Each of the two feed axes of a sewing machine hangs on a toothed belt (HTD 5M, 15 mm wide, with a 1.7 mm back and 2.1 mm teeth), and this part presses the belt's teeth from inside the loop against a flat aluminium block, 44 mm long and 30 mm wide, that lies on its back. The block has four countersunk M3 holes, 35 mm apart along the belt and 21 mm across it, centred on the belt, whose screws reach 8 mm below the block's face; about 25 mm are free inside the loop. The belt pulls up to 1,350 N, reversing at every stitch, and 600 are needed a year.

With a pull that reverses many times a second, friction on a smooth belt won't do. The plate has to take the teeth. Six grooves at 5 mm pitch share the load at 1,350 / 6 = 225 N a tooth.

I mill it from mild steel and plate it. Steel holds the M3 threads, which get 7.7 mm of engagement. The grooves are 3 mm wide and 2.2 mm deep, cut with a ball mill that runs straight out at both sides.

The belt lies in a channel 15.5 mm wide and 1.7 mm deep, equal to its back. The shoulders beside it are screwed hard against the block. The screws can then be fully tightened without crushing the belt, and the teeth have no room to climb out.

If the joint ever slips, each screw takes 340 N in shear on 5 mm², or 67 MPa. The plate reaches only 6 mm into the loop.

The part in build123d (millimetres):

```python
"""Pressure plate."""

import math
from functools import cache
from build123d import *

RIGHT = (1, 0, 0)
DOWN = (0, 0, -1)
UP = (0, 0, 1)
ADD, CUT = Mode.ADD, Mode.SUBTRACT
BELT_W = 15
BELT_T = 1.7
BELT_PITCH = 5
GRIP_PITCH = 21
GRIP_L, GRIP_SCREW_X, GRIP_TEETH, GROOVE_W, GROOVE_DEPTH = 44, 17.5, 6, 3, 2.2  # grooves for HTD 5M teeth


def at(point, way=UP, x=None):
    """A place at point whose Z axis points along way."""
    return Plane(point, x_dir=x, z_dir=way).location


def grid(xs, ys, zs):
    return [(x, y, z) for x in xs for y in ys for z in zs]


def both(offset, middle=0):
    return [middle - offset, middle + offset]


def row(count, pitch, middle=0):
    return [middle + (k - (count - 1) / 2) * pitch for k in range(count)]


def outline(corners, plane=Plane.XY):
    """A sketch through corners (u, v), or (u, v, radius) where one is rounded."""
    with BuildSketch(plane) as sketch:
        Polygon(*[c[:2] for c in corners], align=None)
        for u, v, *radius in corners:
            if radius and radius[0]:
                fillet(sketch.vertices().sort_by_distance((u, v, 0))[0], radius[0])
    return sketch.sketch


def rectangle(us, vs, radius=0):
    return [(us[0], vs[0], radius), (us[1], vs[0], radius), (us[1], vs[1], radius), (us[0], vs[1], radius)]


def plane_at(way, level):
    """The sketch plane square to an axis: y and z across X, x and z across Y, x and y across Z."""
    return Plane.YZ.offset(level) if way[0] else Plane.XZ.offset(-level) if way[1] else Plane.XY.offset(level)


def prism(way, span, corners, mode=ADD):
    """Extrudes an outline along the axis RIGHT or UP, from one level to the other."""
    extrude(outline(corners, plane_at(way, span[0])), span[1] - span[0], dir=way, mode=mode)


def block(xs, ys, zs, mode=ADD, radius=0):
    prism(UP, zs, rectangle(xs, ys, radius), mode)


def rods(points, way, d, length, mode=ADD):
    with Locations(*[at(p, way) for p in points]):
        Cylinder(d / 2, length, align=(Align.CENTER, Align.CENTER, Align.MIN), mode=mode)


def holes(points, way, d, depth):
    rods(points, way, d, depth, CUT)


def slot(way, span, a, b, width, mode=CUT):
    """A slot with round ends about a and b."""
    with BuildSketch(plane_at(way, span[0])) as sketch:
        with Locations(((a[0] + b[0]) / 2, (a[1] + b[1]) / 2)):
            SlotCenterToCenter(math.dist(a, b), width, rotation=math.degrees(math.atan2(b[1] - a[1], b[0] - a[0])))
    extrude(sketch.sketch, span[1] - span[0], dir=way, mode=mode)


@cache
def make_pressure_plate():  # its grooves take the teeth of a belt, and its shoulders are screwed hard against the grip block
    r, half = GROOVE_W / 2, BELT_W / 2 + 0.25
    with BuildPart() as plate:
        block(both(15), both(GRIP_L / 2), (-6, BELT_T), radius=2)
        block(both(half), both(GRIP_L), (0, BELT_T), CUT)
        for y in row(GRIP_TEETH, BELT_PITCH):
            slot(RIGHT, both(15), (y, r - GROOVE_DEPTH), (y, 2 * BELT_T), GROOVE_W)
        holes(grid(both(GRIP_PITCH / 2), both(GRIP_SCREW_X), [BELT_T]), DOWN, 3, 8)
    return plate.part


result = make_pressure_plate()
```
